At each end of a toy robot, two swinging linkages hang side by side from one level hinge line of 0.1 mm cloth. Above that line the cloth needs a stiff holder that a child fixes to the robot's end wall. This part is one face of the holder; two of them enclose the cloth, so 400,000 are needed a year. The wall has two 3 mm rivet holes, 17.75 mm either side of the middle and 4.0 mm above the hinge line. A deck lies 7.5 mm above the line, and the room between the side skirts is 49.4 mm wide. The cloth reaches 2.3 mm above the line. Each linkage pulls with up to 2 N.

A plain strip of 0.3 mm PET does this, die-cut and bonded to its twin through the cloth. At 48 mm it is nearly as wide as the room, so one piece carries both linkages and keeps their hinges in one line.

The lower edge stops 0.45 mm above the hinge line, where the cloth begins to bend. The upper edge is at 7.45 mm, just under the deck, which keeps the strip from tilting on its rivets.

The holes match the wall's. Their lower edges are 2.5 mm above the hinge line, so the rivets pass clear of the cloth, which ends at 2.3 mm, though their heads reach over its edge. About 2 mm of sheet is left above them. The top corners are rounded by 0.5 mm, and the top edge has one small notch, which meets no key in the deck and could be left out.

The part in FreeCAD (millimetres):

```python
"""End strip, drawn with x from its middle and y down from the hinge line, so that all of it lies at negative y."""

import math
import FreeCAD as App
import Part
from FreeCAD import Vector

SKIN = 0.3
HINGE_GAP = 0.45  # from a hinge line to the skins
RIVET_HOLE = 3.0
LOBE_Z = 15.5
STRIP_X = 24.0
STRIP_RIVET = (17.75, 4.0)
SEAT_PLAY = 0.05
NOTCH, NOTCHES = (0.8, 1.2), (12.5,)  # half width and depth; from the tab's middle
DECK_Z = 23.0


def outline(corners):
    """A flat face through corners (x, y) or (x, y, corner radius)."""
    points = [Vector(c[0], c[1], 0) for c in corners]
    runs, edges = [], []
    for k, (corner, p) in enumerate(zip(corners, points)):
        back = (points[k - 1] - p).normalize()
        on = (points[(k + 1) % len(points)] - p).normalize()
        r, half = corner[2] if len(corner) > 2 else 0, back.getAngle(on) / 2
        if r:
            lead = r / math.tan(half)
            middle = p + (back + on).normalize() * (r / math.sin(half) - r)
            runs.append((p + back * lead, middle, p + on * lead))
        else:
            runs.append((p,))
    for run, following in zip(runs, runs[1:] + runs[:1]):
        if len(run) > 1:
            edges.append(Part.Arc(*run).toShape())
        edges.append(Part.LineSegment(run[-1], following[0]).toShape())
    return Part.Face(Part.Wire(edges))


def notched(top):
    """The notches in a top edge, from +x to -x. The end strip has one, which meets no key."""
    half, depth = NOTCH
    return [(x + dx, *rest) for x in NOTCHES for dx, *rest in ((half, top), (0, top - depth, 0.4), (-half, top))]


def make_end_strip():
    top = DECK_Z - SEAT_PLAY - LOBE_Z
    edge = [(STRIP_X, top, 0.5), *notched(top), (-STRIP_X, top, 0.5), (-STRIP_X, HINGE_GAP), (STRIP_X, HINGE_GAP)]
    strip = outline([(c[0], -c[1], *c[2:]) for c in edge]).extrude(Vector(0, 0, SKIN))
    holes = [
        Part.makeCylinder(RIVET_HOLE / 2, SKIN + 2, Vector(side * STRIP_RIVET[0], -STRIP_RIVET[1], -1))
        for side in (1, -1)
    ]
    return strip.cut(holes)


result = make_end_strip()
Part.show(result)
```
